- Needed: 48 million a year, 96 to a rack.
- Job: disposable filter tip that holds 50 µL with at least 5 mm of air under its filter. The bore touches the sample.
- Datum: the shoulder it hangs on, at the deck's top face.
- Deck hole: 6.2 mm at the top, 5.8 mm from 0.5 mm down; deck 1.5 mm thick; neighbours at 9 mm pitch.
- Rack floor: 54 mm below the shoulder.
- Nozzle: cone 4.75 mm at its end, widening 0.07 mm per mm. It goes 7 mm into the tip, and may arrive 0.6 mm off centre.
- Force to seal: 20 N at most. A sleeve round the nozzle pushes the tip off.
- Filter: porous plug, 4 mm across and 4 mm long.
- Reach: at least 45 mm below the nozzle's end, into wells 3.3 mm wide and 12 mm deep.
- Irradiated before use.

Sealing over the cone's whole 7 mm would take far more than 20 N. Only its last 0.6 mm touches, stretching a neck of 0.4 mm wall by 0.04 mm. The thicker collar above is relieved, apart from a guide band 0.01 mm clear of the cone that keeps the tip square. A 6.3 mm mouth catches the nozzle up to 0.77 mm off, and a 7.4 mm lip gives the sleeve a face to push.

The filter is squeezed by 0.04 to 0.08 mm and rests on a step. Below it the bore holds about 106 µL, so 50 µL leaves 8.6 mm of air. At 58 mm long, the tip reaches 51 mm below the nozzle and hangs 2 mm off the floor.

Clear medical PP is moulded in many cavities. Bore and outside only ever narrow downward, so the core pin and the tip pull straight out. The pin is piloted beyond the 0.5 mm orifice, which keeps the thin end concentric.

The part in OpenSCAD (millimetres):

```openscad
// Tip.

$fn = 96;

INNER_DRAFT = 0.5;
CONE_D = 4.75;
CONE_TAPER = 0.07;
CONE_DEPTH = 7;
CONE_PRESS = 0.04;
COLLAR_H = 6;
COLLAR_D = 6.8;
SHOULDER_D = 6.7;
LIP_D = 7.4;
LIP_H = 0.8;
MOUTH_D = 6.3;  // the lead-in's wide end
SOCKET_DEPTH = 10;  // the socket's length
// a band under the mouth keeps the tip square on the cone
BAND_TOP = 0.8;
BAND_END = 1.6;
BAND_PLAY = 0.01;
// from this depth on, the thin neck seals on the cone's end
SEAL_TOP = 6.4;
SEAL_LEAD = 0.5;
TIP_L = 58;
TIP_WALL = 0.4;
NECK_D = 5.6;
// the seat grips the filter above a step
SEAT_Z = -11;
SEAT_TOP_D = 3.96;
SEAT_D = 3.92;
STEP_D = 3.3;
STEP_H = 1;
KNEE_Z = -28;
KNEE_D = 1.6;
ORIFICE_D = 0.5;
END_D = 1.1;
FILTER_H = 4;
END_Z = COLLAR_H - TIP_L;

function slope(height, angle) = height * tan(angle);

// Diameter and height of a place in the tip's socket that has this play on the seated cone.
function socket(depth, play) =
    [CONE_D + CONE_TAPER * (CONE_DEPTH - depth) + play, COLLAR_H - depth];

function reversed(rows) = [for (i = [len(rows) - 1:-1:0]) rows[i]];

// Each row is a diameter and a height, from the mouth down.
BAND = [socket(BAND_TOP, BAND_PLAY), socket(BAND_END, BAND_PLAY)];
RELIEF_H = SEAL_TOP - SEAL_LEAD - BAND_END;
BARREL = [socket(SOCKET_DEPTH, -CONE_PRESS), [SEAT_TOP_D, SEAT_Z + FILTER_H], [SEAT_D, SEAT_Z]];
BORE = [
    [MOUTH_D, COLLAR_H], each BAND,  // lead-in and guide band
    [BAND[1][0] - 2 * slope(RELIEF_H, INNER_DRAFT), BAND[1][1] - RELIEF_H],  // the stiff collar stays clear of the cone
    socket(SEAL_TOP, -CONE_PRESS), each BARREL,  // seal and filter seat
    [STEP_D, SEAT_Z], [KNEE_D, KNEE_Z], [ORIFICE_D, END_Z]  // step and room for the liquid
];
SKIN = [
    [LIP_D, COLLAR_H], [LIP_D, COLLAR_H - LIP_H],  // lip for the ejector
    [COLLAR_D, COLLAR_H - LIP_H], [SHOULDER_D, 0], [NECK_D, 0],  // collar and shoulder
    for (row = BARREL) [row[0] + 2 * TIP_WALL, row[1]],  // barrel
    [STEP_D + 2 * TIP_WALL, SEAT_Z - STEP_H], [KNEE_D + 2 * TIP_WALL, KNEE_Z], [END_D, END_Z]  // cone
];

// A solid of revolution about z, between an outer and an inner outline.
module turned(outer, inner) {
    rotate_extrude()
        polygon([for (row = concat(outer, reversed(inner))) [row[0] / 2, row[1]]]);
}

turned(SKIN, BORE);
```
